An aircraft seat has a 3 mm aluminium back that narrows to a 210 mm wide headrest, and its side walls stop 175 mm below the top. A pair of stiffeners behind it must carry the headrest's load down to those walls. Measured from the top edge, the back is flat for 340 mm, its upper corners are rounded over the first 45 mm, and belt slots at 150 mm reach 83 mm out from the centre line and leave 194 mm of the sheet's width. The worst case is a 6 kg head and helmet thrown back at 9 g, 530 N for the pair, acting 62 mm below the top. Yearly need is 100.

At the belt slots the head bends the back with 530 N × 88 mm = 47 N m. The 194 × 3.04 mm of bare sheet left there would see about 156 MPa, which is above the yield of 5052-H32 once it is welded.

A flat rib standing on edge is the lightest cure. Two of them, 25 mm deep and 3.04 mm thick, act with the back as a T-section and see about 44 MPa at their free edge, where the side walls end. They are laser-cut from the same alloy as the back, so they weld to it.

Each rib is 255 mm long. It runs from 300 mm below the top, well down between the side walls, to 45 mm below, where the rounded corners begin. At 98 mm from the centre line it clears the belt slots.

Both ends taper to 8 mm, so that the stiffness fades out instead of stopping at a hard point in the sheet.

The part in CadQuery (millimetres):

```python
"""Neck rib. x runs up the back from the rib's lower end, 300 mm below the top edge; y = 0 is the edge welded to the back, and y points rearward."""

import cadquery as cq

PLATE = 3.04
NECK_RIB = (255, 25)

length, depth = NECK_RIB

result = (
    cq.Workplane("XY")
    .polyline([(0, 0), (length, 0), (length, 8), (length - 95, depth), (70, depth), (0, 8)])
    .close()
    .extrude(PLATE)
    .edges("|Z").edges(">>Y[1]").fillet(3)
    .edges("|Z and >Y").fillet(30)
)
```
